One side of a robot's tilting hand needs an arm that carries its outer bearing and houses a gear train; 150 a year. Origin: wrist centre; x toward the tool, y along the tilt axis.

- Tilt bearing, 125 mm outside, with a seal: y 62 to 87, up to 10 kN radially. The fixed 80 mm journal inside ends at y 88.
- A shaft on the tilt axis drives another, parallel to x at y 121, by mitre gears 54 mm across.
- That second shaft: two bearings 6206, 62 mm outside, x 66 to 98.
- Spur gears, x 116 to 132: 144 mm across at y 121, 106 mm at y 0.
- The hand's barrel bolts on at x 136, in liquid flange sealant: M10 at (y, z) = (64, ±64) and (184, ±68), 6 mm dowels at (87, ±77).
- A cover at y 157: 92 mm pilot, six M6 on 110 mm.
- A gauge for the tilt's zero: a 6 mm reamed hole at (x, y) = (0, 78), in from the +z side. Its partner in the fixed wrist is at y 42.
- The fixed wrist body, round which the arm swings 110° each way: up to 194 mm across, with a 264 mm flange that ends at y -66 and a 138 mm neck toward the forearm. Within 85 mm of the tilt axis the neck is cut back to y 60.

Grease inside, hose water outside.

Two gear rooms meet at a right angle, and bearings have to sit true in both. One casting holds them better than bolted pieces, so I sand-cast it in ductile iron with cored rooms and mill it from three sides; from a fourth, only the gauge's hole is reamed.

Round the tilt axis is a 152 mm ring with the 125 mm bearing seat. Behind the seat a 100 mm relief, 2 mm deep, keeps the bearing's inner ring and the journal from rubbing. An 86 mm room runs on to the cover. Its wall leaves 16 mm round the mitre gear on the tilt axis, and 7.5 mm at the second shaft's.

The second shaft's bearings go in from the tool side, into a 62 mm seat with a circlip groove. Ahead of them two overlapping pockets, 148 and 110 mm across, clear the spur gears by 2 mm and open onto the barrel's face. The barrel thus closes the gear room. The plate round the pockets passes the wrist body by 3 mm, its neck at full tilt by 3 mm too, and its flange by only 2 mm. These are raw cast faces, and their tolerances can use up such gaps, so each arm should be measured there and ground where it stands proud. The uneven walls make this a hard casting to feed, so the first ones should be checked for voids.

The model, in FreeCAD:

```python
"""Gear arm."""

import math

import FreeCAD as App
import Part
from FreeCAD import Vector

STOCK = 3  # left on castings where they are machined
BORING_HEAD = 100
TIGHT = 0.03
ZERO_D, ZERO_DEPTH = 6, 10  # a reamed hole on each side of each axis; the two pins of a gauge enter both only at the axis' zero
PITCH = {3: 0.5, 4: 0.7, 5: 0.8, 6: 1, 8: 1.25, 10: 1.5, 12: 1.75, 16: 2, 20: 2.5, 24: 3}
BORE_CLIP = {62: (2, 65, 5.5), 90: (3, 93.5, 7.6), 95: (3, 98.5, 8.1)}  # DIN 472
CLIP_SLOT = {1: 1.3, 1.2: 1.3, 1.5: 1.6, 1.75: 2, 2: 2.15, 3: 3.15}
BEARING = {"6206": (30, 62, 16), "16016": (80, 125, 14)}
BODY_SPIGOT_Y = 88
COUNTER_Y = 121
COUNTER_BEARING_X = 66
ARM_HUB_D = 128
ARM_HUB_Y = (62, 157)
ARM_ROOM_D = 86
SIDE_COVER_PCD = 110
SIDE_COVER_PILOT = 92
ARM_RING_D = 152
ARM_RING_Y = 98
J6_MODULE = 2
J6_DRIVER_TEETH = 70
J6_GEAR_TEETH = 51
GEAR_ARM_BACK = 100
BARREL_BACK = 136
GEAR_ARM_BOLTS = [(64, 64), (64, -64), (184, 68), (184, -68)]
GEAR_ARM_OUTLINE = [(-64, -64, 63), (24, -64, 40), (50, -86, 12), (199, -86, 14), (205, 0, 60), (199, 86, 14), (50, 86, 12), (24, 64, 40), (-64, 64, 63)]
WAYS = {"+x": ((1, 0, 0), (0, 1, 0)), "+y": ((0, 1, 0), (1, 0, 0)), "-y": ((0, -1, 0), (1, 0, 0))}


def on(way, x=0, y=0, z=0):
    """A place on a face that looks that way."""
    normal, first = (Vector(*v) for v in WAYS[way])
    return App.Placement(Vector(x, y, z), App.Rotation(first, normal.cross(first), normal, "ZXY"))


def polar(radius, angle):
    return radius * math.cos(math.radians(angle)), radius * math.sin(math.radians(angle))


def circle_of(at, pcd, count, start=0):
    return [at * App.Placement(Vector(*polar(pcd / 2, start + 360 * k / count), 0), App.Rotation()) for k in range(count)]


def outline(points, at):
    """A face through points (u, v) or (u, v, corner radius), lying on at."""
    spots, runs = [Vector(p[0], p[1], 0) for p in points], []
    for k, here in enumerate(spots):
        radius = (points[k] + (0,))[2]
        if not radius:
            runs.append((here,))
            continue
        a = (spots[k - 1] - here).normalize()
        b = (spots[(k + 1) % len(spots)] - here).normalize()
        half = a.getAngle(b) / 2
        back = radius / math.tan(half)
        middle = (a + b).normalize() * (radius * (1 / math.sin(half) - 1))
        runs.append((here + a * back, here + middle, here + b * back))
    edges = []
    for run, following in zip(runs, runs[1:] + runs[:1]):
        if len(run) == 3:
            edges.append(Part.Arc(*run).toShape())
        edges.append(Part.makeLine(run[-1], following[0]))
    face = Part.Face(Part.Wire(edges))
    face.Placement = at
    return face


def prism(points, at, height):
    """An outline raised from at."""
    return outline(points, at).extrude(at.Rotation.multVec(Vector(0, 0, height)))


def slab(points, near, far, edge):
    """A side outline (x, z) between two values of y, with the edges of both ends rounded."""
    block = prism(points, on("-y", y=far), far - near)
    return block.makeFillet(edge, [e for e in block.Edges if e.BoundBox.YLength < 1])


def spun(section, at):
    """Revolves a half section of points (diameter, height) or (diameter, height, corner radius) about the z axis of at."""
    upright = App.Placement(Vector(), App.Rotation(Vector(1, 0, 0), 90))
    face = outline([(p[0] / 2, *p[1:]) for p in section], at * upright)
    return face.revolve(at.Base, at.Rotation.multVec(Vector(0, 0, 1)), 360)


def boss(at, d, low, high):
    return spun([(0, low), (d, low), (d, high), (0, high)], at)


def faced(at, d):
    """A round face on at, out to d."""
    return boss(at, d, 0, 2 * STOCK)


def bored(at, d, depth, lead=1):
    """A seat with a lead-in and a shoulder."""
    return spun([(0, -depth), (d, -depth), (d, -lead), (d + 2 * lead, 0), (0, 0)], at)


def clip_groove(at, d, shoulder, way):
    """The groove of a circlip that stands on the height shoulder and is thick toward way."""
    thick, root, _ = BORE_CLIP[d]
    low, high = sorted((shoulder, shoulder + way * CLIP_SLOT[thick]))
    return spun([(root, low), (d - 2, low), (d - 2, high), (root, high)], at)


def tapped(places, m, depth):
    pitch = PITCH[m]
    core, deep = round(m - pitch, 1), depth + 2 * pitch
    section = [(0, 0), (m, 0), (m, -depth), (core, -depth), (core, -deep), (0, -deep - 0.18 * core)]
    return [spun(section, place) for place in places]


def reamed(places, d, depth):
    """Blind dowel holes."""
    section = [(0, 0), (d, 0), (d, -depth), (d - 0.2, -depth), (d - 0.2, -depth - 0.5), (0, -depth - 0.5 - 0.18 * d)]
    return [spun(section, place) for place in places]


def zero_hole(x, y, z):
    """It starts a little above the cast face."""
    return reamed([App.Placement(Vector(x, y, z + 2), App.Rotation())], ZERO_D, ZERO_DEPTH)


SIDE_COVER_HOLES = circle_of(on("+y", y=ARM_HUB_Y[1]), SIDE_COVER_PCD, 6, 30)
BARREL_HOLES = [on("+x", BARREL_BACK, y, z) for y, z in GEAR_ARM_BOLTS]
BARREL_DOWELS = [on("+x", BARREL_BACK, 87, side * 77) for side in (-1, 1)]


def gear_arm_casting():
    low, high = ARM_HUB_Y
    cup, counter = BEARING["16016"][1], on("+x", y=COUNTER_Y)
    arm = spun([(0, low - STOCK), (ARM_RING_D, low - STOCK, 4), (ARM_RING_D, ARM_RING_Y, 6), (ARM_HUB_D, ARM_RING_Y + 8, 6), (ARM_HUB_D, high + STOCK, 4), (0, high + STOCK)], on("+y"))
    arm = arm.fuse(slab([(0, 58), (GEAR_ARM_BACK + 4, 46), (GEAR_ARM_BACK + 4, -46), (0, -58)], low + 12, high - 2, 14))
    arm = arm.fuse(spun([(0, 68), (84, 68, 8), (84, GEAR_ARM_BACK + 4), (0, GEAR_ARM_BACK + 4)], counter))
    arm = arm.fuse(prism(GEAR_ARM_OUTLINE, on("+x", GEAR_ARM_BACK), BARREL_BACK + STOCK - GEAR_ARM_BACK))
    arm = arm.removeSplitter()
    # the rooms of the mitre and spur gears
    arm = arm.cut(spun([(0, low - 10), (cup - 2 * STOCK, low - 10), (cup - 2 * STOCK, BODY_SPIGOT_Y - 4), (ARM_ROOM_D, BODY_SPIGOT_Y - 4), (ARM_ROOM_D, high + 10), (0, high + 10)], on("+y")))
    arm = arm.cut(boss(counter, BEARING["6206"][1] - 6, 0, BARREL_BACK))
    for at, teeth in ((on("+x"), J6_GEAR_TEETH), (counter, J6_DRIVER_TEETH)):
        arm = arm.cut(boss(at, J6_MODULE * (teeth + 2) + 4, GEAR_ARM_BACK + 8, BARREL_BACK + 10))
    return arm.removeSplitter()


(_, cup, width), (low, high) = BEARING["6206"], ARM_HUB_Y
inner, outer, seat = on("-y", y=low), on("+y", y=high), on("+x", GEAR_ARM_BACK + 8, COUNTER_Y)
tools = [
    faced(inner, ARM_RING_D + 4),
    bored(inner, BEARING["16016"][1] - TIGHT, BODY_SPIGOT_Y - 1 - low),
    boss(on("-y", y=BODY_SPIGOT_Y - 1), BORING_HEAD, -2, 0),  # frees the inner ring
    faced(outer, ARM_HUB_D + 4),
    bored(outer, SIDE_COVER_PILOT, 9),
    *tapped(SIDE_COVER_HOLES, 6, 13),
    Part.makeBox(2 * STOCK, 280, 182, Vector(BARREL_BACK, 70 - 280 / 2, -182 / 2)),
    bored(seat, cup, GEAR_ARM_BACK + 8 - COUNTER_BEARING_X),
    clip_groove(seat, cup, COUNTER_BEARING_X + 2 * width - GEAR_ARM_BACK - 8, 1),
    *tapped(BARREL_HOLES, 10, 24),
    *reamed(BARREL_DOWELS, 6, 10),
    *zero_hole(0, low + 16, ARM_RING_D / 2),
]
arm = gear_arm_casting()
for tool in tools:
    arm = arm.cut(tool)

result = arm.removeSplitter()
Part.show(result)
```
